- One cross pin on which a compass's lens arm and its wire thumb loop both turn, for life.
- Datum: the compass's middle plane, y = 0.
- Housing block: 2.6 mm holes, from y = ±8.8 to ±11.6.
- Lens arm: knuckles with a 2.6 mm bore, between y = −8.1 and 8.1.
- Loop: an eye of 2 mm round wire on each side, 2.6 mm inside, from y = ±12.2 to ±14.2. The wire's crown is at 2.3 mm radius.
- A plain washer, 6 mm across and 0.5 mm thick, lies outside the eye at −y.
- Spring washers push the eyes outward with 25 N; the thumb pulls with 10 N.
- Fitted last, from +y. Rain and mud; non-magnetic. 100,000 a year.

The pin goes in once and never comes out, so a rivet is enough. It is cold headed from C260 brass, which is non-magnetic and soft enough to roll over, then blackened. At 2.5 mm it turns freely in the 2.6 mm holes.

The grip runs from one eye's outside to the washer's: 28.4 + 0.5 = 28.9 mm. The head is 5.5 mm across, so it reaches past the wire's crown and bears on it squarely.

The tail is hollow, 1.7 mm inside, and rolls out to 4 mm with little force. A solid tail would need hard blows, which could jam the stack. Its rolled edge ends at 2 mm radius, short of the crown, which is why it bears on the washer. Across the hollow section 25 N gives 25/2.6 = 10 MPa.

The part in FreeCAD (millimetres):

```python
"""Rear pin, drawn as set, with its tail already rolled over.

It lies along z, and +z is the compass's +y. z = 0 is the head's underside, at y = 14.2.
"""

import FreeCAD as App
import Part
from FreeCAD import Vector

BLOCK_Y = 11.6
PIN_D = 2.5
PIN_BORE = 1.7
REAR_HEAD = 5.5
WASHER_T = 0.5
WAVE_H = 0.6
LOOP_D = 2
LOOP_Y = BLOCK_Y + WAVE_H + LOOP_D / 2
REAR_GRIP = 2 * LOOP_Y + LOOP_D + WASHER_T


def pin_profile(grip, head_d, tail):
    """A semi-tubular rivet, from its head to the given tail."""
    head = [(0, 1), (head_d / 2 - 0.9, 0.9), (head_d / 2, 0.4), (head_d / 2, 0), (PIN_D / 2, 0)]
    return head + [(r, z - grip) for r, z in (*tail, (PIN_BORE / 2, 0.5), (0, 0.8))]


def clinch(d):
    return [(PIN_D / 2, 0), (d / 2, 0), (d / 2 - 0.2, -0.4), (PIN_BORE / 2 + 0.3, -0.4), (PIN_BORE / 2, -0.1)]


profile = pin_profile(REAR_GRIP, REAR_HEAD, clinch(4))
points = [Vector(r, 0, z) for r, z in profile]

face = Part.Face(Part.makePolygon(points + [points[0]]))
result = face.revolve(Vector(0, 0, 0), Vector(0, 0, 1), 360)
Part.show(result)
```
